- Makes cooling air flow between a server's memory modules instead of over them.
- Datum: main board's top z 0, server's front y 0, centre x 0. Air flows toward +y.
- Memory: four banks of six DIMMs, 10 W each; centres x ±32 and ±182, each 48 wide, y 489 to 631, tops at z 33.3.
- Between the banks: two cold plates, x ±58 to ±156, y 482 to 638, up to z 27 with their screws and sensors. Hose elbows on them, up to z 38, begin at y 595.
- A steel shelf lies above at z 81. Cables hang under it at x ±200 to ±225, above z 44.
- Board screws that it may share: M3 at x 0 and ±208, y 455.
- Side room: x ±262. From z 79 up the tray's lips narrow it to x ±241, and the baffle is lifted out between them.
- Live board below; air at 35 °C.
- It comes off whenever a DIMM is changed. 1,000 a year.

The baffle must shut the space above the DIMMs and stay harmless if it touches live parts. A sheet of PC V0 film, 0.76 thick, is harmless there, but it shuts the space only together with the foam described below. It is cut by laser and folded hot in three bends, with an inside radius of two thicknesses so that it doesn't crack.

From its feet on the board it rises at y 487, just before the DIMMs. It runs back as a roof 0.5 mm above them and rises again at y 588 to 4 mm under the shelf. The roof stops there because the hose elbows behind stand higher than it does. The film feet are too limp to hold the 0.5 mm: the roof settles on the DIMMs, which bear the baffle's 82 g without harm.

The front skirt is open up to z 26 across the plates and z 31 at the banks, so the air enters at DIMM height. Two notches in the rear riser pass the cables.

Alone, the film doesn't shut the space. It is 480 wide to pass the tray's lips, which leaves a way 22 wide and 89 high at each side. That is about 3,900 mm² in all, against some 3,000 mm² between the DIMMs. The notches and the slit under the shelf leave about 4,500 mm² more. So the film's edges carry soft HF-1 foam, 8 thick and of 0.1 g/cm³, which is slit to take the film and glued to it. At each end the foam follows skirt, roof and riser out to the tray's side wall, from the tray's floor to just under the lip. It folds past the lips when the baffle is lifted out. Along the riser's top it reaches the shelf. In the notches it is cut into fingers 7 wide, which close around the cables and let them slide through when the tray is drawn out.

With the roof settled by 0.5 mm, a slit of 0.5 x 480 stays open under the shelf and one of 2.7 x 21 under each lip. Beside the board, a way 13 wide and 9 high stays open under the film at each side. That is about 590 mm² in all, a fifth of the way between the DIMMs. Each finger that a cable holds down opens another 250 mm². How far the air bends the fingers, and how they wear on the cables, has yet to be tried. The DIMMs' temperature at full load has yet to be measured.

The cut-outs leave three feet, held by three of the board's own screws. Taking those out frees the baffle.

The model, in CadQuery:

```python
"""Air baffle. Here the main board's top lies at z 11.81, not at z 0; x and y are as in the brief."""

import cadquery as cq

T = 1.21
THIN = 0.76
SIDES = (-1, 1)
TRAY_Z = T + 0.2
TRAY_LIP = 241
TRAY_WALL = 261.78  # inner face of the tray's side wall
SHELF_Z = 94
FOAM, FOAM_EDGE = 8, 228  # thickness; the end foam begins here, outside the cables
MAIN_Y = 545
MAIN_Z = TRAY_Z + 8
MAIN_T = 2.4
MAIN_SCREWS = [(x, y) for x in (-208, 0, 208) for y in (-260, -90, 110, 225)]
MAIN_TOP = MAIN_Z + MAIN_T
CPU_X = 107
CPU_Y = 560
BANK_X = 75
BAFFLE_YS, BAFFLE_ZS = (487, 588), (46, 89)  # skirt and riser; roof and top
BAFFLE_SCREWS = [(x, MAIN_Y + y) for x, y in MAIN_SCREWS[1::4]]  # it shares the main board's second row


def pm(half, centre=0):
    return centre - half, centre + half


def block(x, y, z):
    centre = (sum(x) / 2, sum(y) / 2, sum(z) / 2)
    return cq.Workplane("XY", origin=centre).box(abs(x[1] - x[0]), abs(y[1] - y[0]), abs(z[1] - z[0]))


foot, (skirt, riser), (roof, top) = MAIN_TOP + THIN / 2, BAFFLE_YS, BAFFLE_ZS
front = BAFFLE_SCREWS[0][1] - 6
half = THIN / 2
inner, outer = 2 * THIN, 3 * THIN  # bend radii

# folded sheet, drawn in section
part = (
    cq.Workplane("YZ")
    .moveTo(front, foot - half)
    .lineTo(skirt + half - outer, foot - half)
    .tangentArcPoint((outer, outer))
    .lineTo(skirt + half, roof - half - inner)
    .tangentArcPoint((inner, inner))
    .lineTo(riser + half - outer, roof - half)
    .tangentArcPoint((outer, outer))
    .lineTo(riser + half, top)
    .lineTo(riser - half, top)
    .lineTo(riser - half, roof + half + inner)
    .tangentArcPoint((-inner, -inner))
    .lineTo(skirt - half + outer, roof + half)
    .tangentArcPoint((-outer, -outer))
    .lineTo(skirt - half, foot + half + inner)
    .tangentArcPoint((-inner, -inner))
    .lineTo(front, foot + half)
    .close()
    .extrude(TRAY_LIP - 1, both=True)
)

for s in SIDES:
    part = part.cut(block((s * 7, s * 202), (front, CPU_Y), (0, 38)))  # clears the cold plate and its sensor's lead
    for u in SIDES:
        part = part.cut(block(pm(25, s * CPU_X + u * BANK_X), (skirt - 15, CPU_Y), (0, roof - 3)))
    part = part.cut(block((s * 200, s * TRAY_LIP), pm(T, riser), (56, top)))  # passes the cables that hang under the shelf

# soft foam, slit to take the film's edges
pad = FOAM / 2
part = part.union(block(pm(TRAY_LIP - 1), pm(pad, riser), (top - 6, SHELF_Z - T)))  # closes the slit under the shelf
for s in SIDES:
    end = (
        cq.Workplane("YZ", origin=(min(s * FOAM_EDGE, s * TRAY_WALL), 0, 0))
        .polyline([
            (skirt - pad, TRAY_Z + T), (skirt + pad, TRAY_Z + T), (skirt + pad, roof - pad), (riser + pad, roof - pad),
            (riser + pad, top), (riser - pad, top), (riser - pad, roof + pad), (skirt - pad, roof + pad),
        ])
        .close()
        .extrude(TRAY_WALL - FOAM_EDGE)
    )
    part = part.union(end)  # reaches the tray's wall, and folds past its lip
    part = part.union(block((s * 194, s * FOAM_EDGE), pm(pad, riser), (roof + pad, top)))  # fills the notch
    for x in (207, 214, 221, FOAM_EDGE):
        part = part.cut(block(pm(0.25, s * x), pm(FOAM, riser), (57, SHELF_Z)))  # knife cuts: fingers that let the cables through

screw_holes = (
    cq.Workplane("XY", origin=(0, 0, MAIN_TOP + THIN))
    .pushPoints(BAFFLE_SCREWS)
    .circle(3.4 / 2)
    .extrude(-THIN)
)
result = part.cut(screw_holes)
```
